A toy robot's right boot needs a bold silver flare on its outer side, low down, to make the stance look wide. 100,000 a year.

Take x to the robot's right from its centre, y back, z up from the floor, in mm. The boot's side stands at x = 61 at y = -11, where its front and back shells meet. Forward it falls to about x = 59 to 60 at y = -48, and at y = 20 it is at about 60.5. The boot's underside is at z = 6.5. Above sits a round ankle cap, 19 mm across, centred at y = 4, z = 37.5, with its outer face at x = 70; don't stand out beyond that.

For location there is a slot through the 1.5 mm boot wall, y = -15.1 to -6.9, z = 12.3 to 13.7. Robots bump flanks in play, and the part must stay on.

A flare standing up to 7 mm off the boot would sink and cool slowly if it were solid. I mould it in ABS as a 1.5 mm skin, hollow towards the boot, and spray it silver.

Ahead of the flare it runs on as a strip about 1.7 to 2.5 mm thick to y = -49, so the line continues to the toe. The flare reaches x = 67.3, inside the ankle cap's face, and its top at z = 24.5 stays under the cap. Its edges are cut to the surfaces of both boot shells, which gives the cement a close joint.

A key 1.2 mm thick crosses the hollow from the flare's skin and passes 1.5 mm into the boot's slot, or about 0.9 mm at its front end, where the boot's side falls away. It is there to take bumps along the boot in shear, so they don't fall on the cement alone. If it ended with the flare, whose front edge slants, it would be only about 5 to 6 mm long and leave over 2 mm of the slot empty ahead of it, and would take only bumps towards the heel. So it runs on under the strip to its full 8 mm, from y = -15 to -7, where it fills the slot and sets the trim both ways. The part draws sideways, with the boot's side as the core, and needs no slides.

The model, in CadQuery:

```python
"""Right outer trim. Here x runs to the robot's left, so the part lies at negative x; y and z are as in the brief."""

import math
from itertools import combinations
import cadquery as cq

WALL = 1.5
DRAFT = 1.0
FINE_DRAFT = 0.6
LEG_Y, FOOT_X, BOOT_Z = -11, 33.5, 6.5
CALF_Y, HEEL_Y = 26.5, 40
FOOT_ROWS = [(BOOT_Z, 27.5, 26.6, -53, -60), (11, 27.4, 25.4, -50.5, -56.5), (19.5, 26.5, 21, -44, -48.5), (25, 25.5, 21.5, -30.5, -38), (33, 20, 9, -23, -28)]
SHIN_SEAM = [(6.1, 11), (60.9, 11), (62.5, 33), (60.5, 44), (54.5, 59), (47.5, 78), (38, 80), (13, 77), (5.5, 71.5)]
SHIN_FRONT = [(8, -16, 71), (13, -17, 76), (38, -17, 79), (45, -16, 77.5), (20, -22, 66), (35, -22, 68), (22, -25, 50), (37, -25, 52), (24, -26, 28), (41, -26, 28),
              (8, -16, 38), (58, -15, 42), (7, -16, 11), (60, -16, 11)]
SHIN_WING = [(60.5, -15, 40.5), (53.5, -22, 43), (37.5, -28.5, 52), (34.5, -29.5, 41), (43.5, -34, 30.5), (51, -35, 24), (53.5, -34, 23.5), (62.2, -15, 33), (57.8, -25, 20), (47, -30, 38), (40, -24, 27)]
CALF = [(6, 9, 70), (13, 12, 74), (38, 12, 77), (46, 9, 75), (12, CALF_Y, 64), (44, CALF_Y, 64), (50, CALF_Y, 56), (53, CALF_Y, 24), (12, CALF_Y, 24), (6, 17, 60), (54, 14, 58), (59.5, 15, 44),
        (61.5, 16, 30), (6.5, 20, 11), (60.5, 20, 11)]
HEEL = [(6, LEG_Y, BOOT_Z), (61, LEG_Y, BOOT_Z), (6.1, LEG_Y, 11), (60.9, LEG_Y, 11), (7, 29, BOOT_Z), (60, 29, BOOT_Z), (14, HEEL_Y, BOOT_Z), (53, HEEL_Y, BOOT_Z), (14, HEEL_Y, 13), (53, HEEL_Y, 13),
        (7.3, 28, 16), (59.7, 28, 16), (12, 24, 26), (55, 24, 26)]
TRIM_OUT = [(61.7, -49, 7.3), (60.7, -47, 12), (62.8, -16, 7.3), (62.8, -16, 14.5), (62.6, -2, 14.5), (62.6, -2, 7.3)]
TRIM_FLARE = [(66.5, -15, 8), (67.3, 17, 7.3), (66.5, 17, 17), (63.6, 11, 24.5), (63.6, -6, 21), (63, -17, 7.3), (63, 19.5, 7.3)]
TRIM_KEY = (4, 12.4, 13.6)  # half length, bottom and top of a key that sits in the boot's seam


def point(axis, at, t):
    """The point that lies at t along the axis and at the pair 'at' on the other two."""
    return {"x": (t, *at), "y": (at[0], t, at[1]), "z": (*at, t)}[axis]


def across(axis, p):
    return tuple(v for v, name in zip(p, "xyz") if name != axis)


def dot(a, b):
    return a[0] * b[0] + a[1] * b[1] + a[2] * b[2]


def cross(a, b):
    return a[1] * b[2] - a[2] * b[1], a[2] * b[0] - a[0] * b[2], a[0] * b[1] - a[1] * b[0]


def sewn(polygons):
    faces = [cq.Face.makeFromWires(cq.Wire.makePolygon(p, close=True)) for p in polygons]
    return cq.Solid.makeSolid(cq.Shell.makeShell(faces))


def facet_planes(corners):
    """Normal and distance of each facet of the convex body that the corners span."""
    found = {}
    for a, b, c in combinations(corners, 3):
        n = cross([q - p for p, q in zip(a, b)], [q - p for p, q in zip(a, c)])
        if (size := math.hypot(*n)) > 1e-6:
            for n in ([v / size for v in n], [-v / size for v in n]):
                if all(dot(n, p) < dot(n, a) + 1e-7 for p in corners):
                    found[tuple(round(v, 5) + 0 for v in n)] = (n, dot(n, a))
    return list(found.values())


def polyhedron(planes):
    """The convex body behind all the planes."""
    polygons = []
    for n, d in planes:
        u = cross(n, (0, 0, 1) if abs(n[2]) < 0.9 else (1, 0, 0))
        ring = [[d * c + 900 * (i * p + j * q) for c, p, q in zip(n, u, cross(n, u))] for i, j in ((-1, -1), (1, -1), (1, 1), (-1, 1))]
        for m, e in planes:
            if m is not n:
                past, kept = [dot(m, p) - e for p in ring], []
                for p, q, s, t in zip(ring, ring[1:] + ring[:1], past, past[1:] + past[:1]):
                    kept += [p] * (s <= 0) + ([[a + (b - a) * s / (s - t) for a, b in zip(p, q)]] if s * t < 0 else [])
                ring = kept
        ring = [tuple(p) for p, q in zip(ring, ring[1:] + ring[:1]) if math.dist(p, q) > 1e-6]
        polygons += [ring] * (len(ring) > 2)
    return sewn(polygons)


def crown(corners, axis, base, wall=0.0, draft=DRAFT):
    """A faceted dome through the corners that stands, with draft, on the plane at base. With wall: the room inside it."""
    k = "xyz".index(axis)
    way = math.copysign(1, sum(p[k] - base for p in corners))
    pull, lean = point(axis, (0, 0), way), math.radians(draft)
    planes = []
    for n, d in facet_planes(tuple({*corners, *(point(axis, across(axis, p), base) for p in corners)})):
        if dot(n, pull) > math.sin(lean):
            planes.append((n, d - wall))
        elif dot(n, pull) > -0.5:
            side = [v / math.hypot(*across(axis, n)) * (i != k) for i, v in enumerate(n)]
            n = [v * math.cos(lean) + p * math.sin(lean) for v, p in zip(side, pull)]
            if all(dot(n, m) < 1 - 1e-10 for m, _ in planes):
                planes.append((n, max(dot(side, p) for p in corners) * math.cos(lean) + way * base * math.sin(lean) - wall))
    return polyhedron([*planes, ([-v for v in pull], -way * base + (wall > 0))])


def seam(outline, y):
    return [(x, y, z) for x, z in outline]


def foot():
    rims = []
    for k, (z, wide, toe, corner, tip) in enumerate(FOOT_ROWS):
        rise = math.tan(math.radians(FINE_DRAFT)) * (1 if k == 0 else -1 if k == len(FOOT_ROWS) - 1 else 0)
        a, b, m, c, d = (
            (FOOT_X + x, y, z + rise * (LEG_Y - y))
            for x, y in ((-wide, LEG_Y), (-toe, corner), (0, tip), (toe, corner), (wide, LEG_Y))
        )
        rims.append(cq.Wire.assembleEdges([
            cq.Edge.makeLine(a, b),
            cq.Edge.makeThreePointArc(b, m, c),
            cq.Edge.makeLine(c, d),
            cq.Edge.makeLine(d, a),
        ]))
    return cq.Solid.makeLoft(rims, True)


def trim_key(skin):
    """It passes through the boot's wall and sets the trim, which is cemented to both shells."""
    reach, low, high = TRIM_KEY
    root, tip = FOOT_X + 34, FOOT_X + 26
    return (
        cq.Workplane(cq.Plane((root, LEG_Y, (low + high) / 2), (0, 1, 0), (-1, 0, 0)))
        .rect(2 * reach + 0.1, high - low + 0.1)
        .extrude(root - tip, taper=FINE_DRAFT)
        .intersect(skin)
    )


def make_left_outer_trim():
    skin = cq.Workplane(obj=crown(TRIM_OUT, "x", 56)).union(crown(TRIM_FLARE, "x", 56))
    trim = (
        skin.cut(crown(TRIM_FLARE, "x", 56, WALL))
        .cut(crown(seam(SHIN_SEAM, LEG_Y) + SHIN_FRONT, "y", LEG_Y))
        .cut(foot())
        .cut(crown(SHIN_WING, "y", LEG_Y))
        .cut(crown(seam(SHIN_SEAM, LEG_Y) + CALF, "y", LEG_Y, draft=FINE_DRAFT))
        .cut(crown(HEEL, "y", LEG_Y, draft=FINE_DRAFT))
    )
    # The key runs on under the strip, ahead of the flare's slanting edge, to fill its slot
    return trim.union(trim_key(skin))


result = make_left_outer_trim().mirror("YZ")
```
